Each lift motor of a drone stands on a mount at the end of a tubular boom. The mount is split at the boom's axis; this is the lower half, which crews remove to change a motor. 480 a year, four on each aircraft.

Datum: where the motor's axis meets the boom's axis; y along the boom, z down.
- Boom: 22 across, starting at y 22.
- A cross pin, 3 × 32, runs through the boom at y 33.25. The upper half locates on it; this half must not.
- The upper half, 42 wide, is round about the motor and ends at y 44. It is tapped M2.5 at x ±15.5, y 28 and 38.5.
- Three motor leads, 3.4 across, come down at y 15.5 and turn into the boom.
- At full thrust, 57 N, the boom's end presses on this half with about 115 N.
- Rain is driven in from above.

This half must grip a thin tube, survive repeated opening and shelter the leads. I mill it from 6061 bar, which gives an accurate seat and takes 115 N with ease.

The seat holds 22 mm of boom, with 1.5 mm of metal beneath. The joint face is cut back by 0.2 so that the screws pull the cap onto the tube. For the same reason the pin's slot is 1.8 deep against the pin's 1.5 radius: the cap shuts on the boom and never on the pin.

Ahead of the seat a pocket, 33 wide and 10 deep, gives the leads room to bend. Two 3 mm holes in its floor drain it.

The outline matches the upper half. Its lower edge is rounded at 8, which trims weight and still leaves about 1.5 mm at the pocket's corner. Four counterbores sink the M2.5 heads. The cap is tumbled and anodised.

The model, in build123d:

```python
"""Mount cap."""

from build123d import *

M25_CLEAR = 2.9
DRAIN = 3
BOOM_D = 22
MOUNT_R, MOUNT_HALF, MOUNT_BACK, MOUNT_EDGE, MOUNT_SEAT, SPLIT = 21, 12.5, 44, 8, 22, 0.2
MOUNT_ROOM_R, MOUNT_ROOM, MOUNT_CORNER, MOUNT_HEAD_Z = 16.5, 10, 4.5, 6
MOUNT_SCREWS = [(x, y) for x in (-15.5, 15.5) for y in (28, 38.5)]
MOUNT_DRAINS = [(x, 12) for x in (-11, 11)]
CROSS_PIN_Y = 33.25
PIN_SLOT, PIN_SLOT_FLOORS = (37, 4), (1.52, 1.8)  # in the mount, which it clocks, and in the cap, which must shut on the tube
MOUNT_COUNTERBORE = 5


def mount_plan(r, back, corner=0):
    """Round about the motor's axis, square toward the boom."""
    with BuildSketch() as plan:
        Circle(r)
        Rectangle(2 * r, back, align=(Align.CENTER, Align.MIN))
        if corner:
            fillet(plan.vertices().group_by(Axis.Y)[-1], corner)
    return plan.sketch


def mount_half(pin_floor):
    """Half a motor mount on its split face: the leads' room, half the boom's seat and the slot for its cross pin."""
    with BuildPart() as part:
        extrude(Pos(0, 0, SPLIT) * mount_plan(MOUNT_R, MOUNT_BACK), amount=MOUNT_HALF - SPLIT)
        fillet(part.faces().sort_by(Axis.Z)[-1].edges().sort_by(Axis.Y)[:-1], MOUNT_EDGE)
        extrude(mount_plan(MOUNT_ROOM_R, MOUNT_SEAT, MOUNT_CORNER), amount=MOUNT_ROOM, mode=Mode.SUBTRACT)
        with BuildSketch(Plane.XZ.offset(-MOUNT_SEAT)):
            Circle(BOOM_D / 2)
        extrude(amount=-MOUNT_BACK, mode=Mode.SUBTRACT)
        with BuildSketch():
            with Locations((0, CROSS_PIN_Y)):
                SlotOverall(*PIN_SLOT)
        extrude(amount=pin_floor, mode=Mode.SUBTRACT)
    return part.part


with BuildPart() as part:
    add(mount_half(PIN_SLOT_FLOORS[1]))
    with Locations([(x, y, MOUNT_HALF) for x, y in MOUNT_SCREWS]):
        CounterBoreHole(M25_CLEAR / 2, MOUNT_COUNTERBORE / 2, MOUNT_HALF - MOUNT_HEAD_Z)
    with Locations(MOUNT_DRAINS):
        Hole(DRAIN / 2)

result = part.part
```
